Under a survey drone's frame, customers clip accessories onto a pair of 12 mm round rails, and this part is one of them. Two hangers, each 8 mm thick, clamp it in 12.1 mm eyes centred 130 mm either side of its middle; a folded rotor arm comes past each end, so nothing, end caps of 4 mm included, may reach beyond 146 mm from the middle. It must carry 1 kg at mid-span at 2 g, outdoors, and 8,000 are needed a year by a shop without carbon fibre.

Accessories and hangers fix the outside at 12 mm; wall, length and material are mine. I choose phenolic laminate tube with a 1.5 mm wall, sawn to length. The cut ends are varnished before the plugs go in, because bare laminate takes up water there and swells.

Between the hangers' inner faces 252 mm are free. The load of 19.6 N at the middle gives 19.6 × 252 / 4 = 1,240 N mm. Over a section modulus of 116 mm³ that is 11 MPa, so a thicker wall would only add mass.

The length is 281 mm. Each end stands 6.5 mm out of its hanger, so the eye grips over its full width. With a 4 mm cap the rail ends 144.5 mm from the middle, inside the folded arm's limit. The open bore of 9 mm takes a pressed plug.

The part in CadQuery (millimetres):

```python
"""Upper rail. It runs along z from one end at z = 0; its middle lies at z = 140.5."""

import cadquery as cq

TUBE_WALL = 1.5
RAIL_D = 12
UPPER_RAIL_L = 281


def ring(bore, d, length):
    return cq.Workplane("XY").circle(d / 2).circle(bore / 2).extrude(length)


def make_upper_rail():
    return ring(RAIL_D - 2 * TUBE_WALL, RAIL_D, UPPER_RAIL_L)


result = make_upper_rail()
```
